Holds one motor and one rotor shaft of a toy quadcopter in mesh. Datum: the rotor axis, on the pod's floor; x outward, z up, mm.

- Two bronze bushes, 3 across and 2 long: lower face of the lower one at z -11.3, top of the upper one at 11.6. The 1.47 shaft between them runs free.
- Motor can 7 x 20 at x -8.1, shaft down, front face at z -10.4. Its fitted pinion is 3.5 across. The can must not turn under 1.2 mN m, must come out for repair, and needs cooling.
- The floor is open to radius 8.3 about the rotor axis and 4.9 about the motor.
- The pod is 24.4 wide inside, but on the motor's side it opens into the arm above the floor, and bulges out to x -14.5 below it.
- Two screws of 1.4 pass at radius 10.1, ±99 degrees; 3.2 bosses above press down at z 1.
- A fixed 3.2 boss stands at (10.1, 0).
- Lift 0.44 N; damp air and a warm motor.
- 400,000 a year.

Gear centres matter most, so one injection moulding holds both axes, with a web between tube and socket. PA6 stands the motor's heat and is springy enough to grip.

A 1 mm flange lies on the floor and is clamped under the two bosses. A fork round the third boss sets its angle. The middle of the flange is only three spokes, with ribs beneath, to save weight.

The shaft tube is 4.4 mm across, with a 2.92 mm seat at each end for the pressed bushes; between them the bore clears the shaft.

The motor socket is 7.4 mm wide at the bottom, but four ridges close it to 6.84 mm. They grip the can 0.16 mm undersize, because damp and warm nylon widens, and the gaps between them leave air round the can. The socket's bore is held to ±0.04 mm, since this grip alone stops the can from turning. A 4.2 mm hole in its floor lets the pinion through already fitted.

CAD program (FreeCAD, mm):

```python
"""Drive carrier. The origin is on the rotor axis, 4.1 above the brief's datum: the pod's floor is at z = FLOOR."""

import math
import FreeCAD as App
import Part
from FreeCAD import Vector

WALL = 0.9
TRAY_H = 5
FLOOR = -TRAY_H + WALL
CLEAR_D = 1.6
BOSS_D = 3.2
POD_SCREW_R, POD_SCREWS = 10.1, (99, -99)  # through pod, lower shell and carrier into the upper shell
MODULE = 0.3
PINION_TEETH = 9
GEAR_TEETH = 45
MOTOR_X = -MODULE * (PINION_TEETH + GEAR_TEETH) / 2
MOTOR_D = 7
MOTOR_L = 20
MOTOR_FACE = -14.5
SOCKET_R = 4.6
SOCKET_PLAY = 0.4
RIDGE_R, RIDGE_AT, MOTOR_GRIP = 0.6, 3.95, 0.16  # the lands of four ridges on the socket's springy wall grip the can, also when the nylon is damp and warm
BUSH_D = 3
BUSH_L = 2
BUSH_GRIP = 0.08
TUBE_BOTTOM, TUBE_TOP, TUBE_R = -15.4, 7.5, 2.2
FLANGE_T, FLANGE_R, FLANGE_BORE = 1, 11.8, 20.4
Z = Vector(0, 0, 1)


def slope(degrees):
    return math.tan(math.radians(degrees))


def polar(r, degrees):
    return r * math.cos(math.radians(degrees)), r * math.sin(math.radians(degrees))


def post(d, root, end, draft=0.6):
    """A round boss or core pin on the z axis, d across at its end and wider toward its root."""
    length = abs(end - root)
    return Part.makeCone(d / 2 + length * slope(draft), d / 2, length, Vector(0, 0, root), Vector(0, 0, end - root))


def fin(length, width, root, end, draft=0.6):
    """A rib or slot about the z axis, length x width at its end and larger toward its root."""
    wires = []
    for z in (root, end):
        grow = abs(end - z) * slope(draft)
        x, y = length / 2 + grow, width / 2 + grow
        wires.append(Part.makePolygon([Vector(-x, -y, z), Vector(x, -y, z), Vector(x, y, z), Vector(-x, y, z), Vector(-x, -y, z)]))
    return Part.makeLoft(wires, True, True)


def make_drive_carrier():
    top = FLOOR + FLANGE_T
    base = Vector(0, 0, FLOOR)
    screw = Vector(POD_SCREW_R, 0, FLOOR)

    # The flange's openings leave a rim, three spokes and the screws' bosses
    arms = [Part.makeCylinder(BOSS_D / 2 + 1.3, FLANGE_T, screw)]  # a fork round the boss of the guard's screw
    for angle in (0, *POD_SCREWS):
        spoke = Part.makeBox(9, 2, FLANGE_T, Vector(0.5, -1, FLOOR))
        boss = Part.makeCylinder(BOSS_D / 2 + 0.1, FLANGE_T, screw)
        arms += [shape.rotated(Vector(), Z, angle) for shape in (spoke, boss)]
    openings = Part.makeCylinder(FLANGE_BORE / 2, FLANGE_T, base)
    for arm in arms:
        openings = openings.cut(arm)

    r = (BOSS_D + 0.3) / 2
    arc = Part.Arc(screw + Vector(0, r, 0), screw + Vector(-r, 0, 0), screw + Vector(0, -r, 0)).toShape()
    sides = Part.makePolygon([
        screw + Vector(0, -r, 0),
        screw + Vector(BOSS_D, -r, 0),
        screw + Vector(BOSS_D, r, 0),
        screw + Vector(0, r, 0),
    ])
    slot = Part.Face(Part.Wire([arc] + sides.Edges)).extrude(Vector(0, 0, FLANGE_T))
    flange = Part.makeCylinder(FLANGE_R, FLANGE_T, base).cut(openings).cut(slot)

    parts = [post(2 * TUBE_R, FLOOR, end) for end in (TUBE_TOP, TUBE_BOTTOM)]
    for angle in (0, *POD_SCREWS):  # ribs under the spokes
        parts.append(fin(5, 0.7, FLOOR, FLOOR - 2).translated(Vector(4.6, 0, 0)).rotated(Vector(), Z, angle))
    parts.append(post(2 * SOCKET_R - 0.3, FLOOR, TUBE_BOTTOM).translated(Vector(MOTOR_X, 0, 0)))
    parts.append(post(2 * SOCKET_R + 0.1, FLOOR, top).translated(Vector(MOTOR_X, 0, 0)))
    parts.append(fin(2.4, 1.2, FLOOR, TUBE_BOTTOM).translated(Vector(-3, 0, 0)))  # a web keeps the gears' centres
    carrier = flange.fuse(parts).removeSplitter()
    for angle in POD_SCREWS:
        carrier = carrier.cut(Part.makeCylinder(CLEAR_D / 2, FLANGE_T + 2, Vector(*polar(POD_SCREW_R, angle), FLOOR - 1)))

    # Seats for the bushes, 1.5 x 3 x 2
    carrier = carrier.cut(post(BUSH_D - 0.85, TUBE_TOP, TUBE_BOTTOM, 0.55))
    for end, way in ((TUBE_TOP, -1), (TUBE_BOTTOM, 1)):
        carrier = carrier.cut(Part.makeCylinder((BUSH_D - BUSH_GRIP) / 2, BUSH_L, Vector(0, 0, end), Vector(0, 0, way)))
        carrier = carrier.cut(post(BUSH_D - BUSH_GRIP, end, end + way * 0.3, 30))

    # Motor socket with four ridges
    bore = post(MOTOR_D + SOCKET_PLAY, top, MOTOR_FACE, 0.5)
    for angle in (45, 135, 225, 315):
        x, y = polar(RIDGE_AT, angle)
        bore = bore.cut(Part.makeCylinder(RIDGE_R, MOTOR_L / 2, Vector(x, y, MOTOR_FACE)))
        bore = bore.cut(Part.makeCone(RIDGE_R, 0.1, 1, Vector(x, y, MOTOR_FACE + MOTOR_L / 2)))
    bore = bore.fuse(Part.makeCylinder((MOTOR_D - MOTOR_GRIP) / 2, top - MOTOR_FACE, Vector(0, 0, MOTOR_FACE))).removeSplitter()
    carrier = carrier.cut(bore.translated(Vector(MOTOR_X, 0, 0)))
    carrier = carrier.cut(Part.makeCylinder(2.1, top - TUBE_BOTTOM, Vector(MOTOR_X, 0, TUBE_BOTTOM - 1)))
    return carrier.removeSplitter()


result = make_drive_carrier()
Part.show(result)
```
